Crew walk on a deck at each end of a shake table. This is the floor at one end of such a deck; four are needed for the year's machine. The datum is the table's centre, with x towards the deck and y along it.

- Long beams, 152 mm wide, run at x = 3,036 and 4,426 mm.
- A cross joist, 76 mm wide, lies at y = 1,215 mm; the next floor plate shares it.
- The deck's end is carried at y = 2,330 mm by a 152 mm wide rail as far as x = 3,546 mm. From there a 76 mm wide member runs back at 38° to the outer beam.
- The floor may reach from x = 2,800 to 4,600 and to y = 2,500 mm.
- Its top lies 870 mm above the table's face and 3,470 mm above the bottom of the pit, which is open beyond the deck's end.
- Load: 5 kN/m², or 1.5 kN on one spot.

The largest open panel is about 1.0 m by 1.24 m. Taken as a 1 m square resting on its edges, 6.35 mm steel bends about 4 mm under 5 kN/m² and 3.5 mm under a 1.5 kN foot. The spread load gives about 36 MPa, and under the foot the stress stays below 100 MPa. Welded edges stiffen it further, so no extra joist is needed.

The plate is cut from S355 in one piece. It starts on the joist's centre line, so both floor plates bear on 38 mm of it. It runs from x = 2,850 to 4,520 mm and covers both beams. The outer corner is clipped at 38°, parallel to the slanting member and 47 mm outside it, so no unsupported corner sticks out. It is welded to the frame and painted, with grit in the walking face's top coat.

Two things matter for the crew's safety. The floor's free edges, 3.6 m in all, stand 3.47 m above the pit's bottom, and this plate can't guard them. The designer of the deck's frame is therefore asked for a guard rail 1.1 m high along them, with a knee rail and a 100 mm toe board; nobody may walk here until it stands. Its posts are to be welded on right above the beams, the end rail and the slanting member, before painting, so the plate needs no holes or notches for them. Plain paint on smooth plate is also slippery under oily shoes, which is why the top coat carries grit.

CAD program (CadQuery, mm):

```python
"""Side deck end plate. The top coat on its walking face carries grit."""

import math
import cadquery as cq


def tan(angle):
    return math.tan(math.radians(angle))


T6 = 6.35
DECK_LEG_W = 152.4
SIDE_X = (2850, 4520)
SIDE_Y = 2430
SIDE_LEGS_X = (3036, 3470, 4426)
SIDE_ANGLE = 38


def plate(thickness, outline):
    """A flat piece about its middle plane. outline: corners."""
    return cq.Workplane("XY").polyline(outline).close().extrude(thickness / 2, both=True)


clip = SIDE_LEGS_X[1] + DECK_LEG_W / 2 + 10

result = plate(T6, [(SIDE_X[0], SIDE_Y / 2), (SIDE_X[1], SIDE_Y / 2), (SIDE_X[1], SIDE_Y - (SIDE_X[1] - clip) * tan(SIDE_ANGLE)), (clip, SIDE_Y), (SIDE_X[0], SIDE_Y)])
```
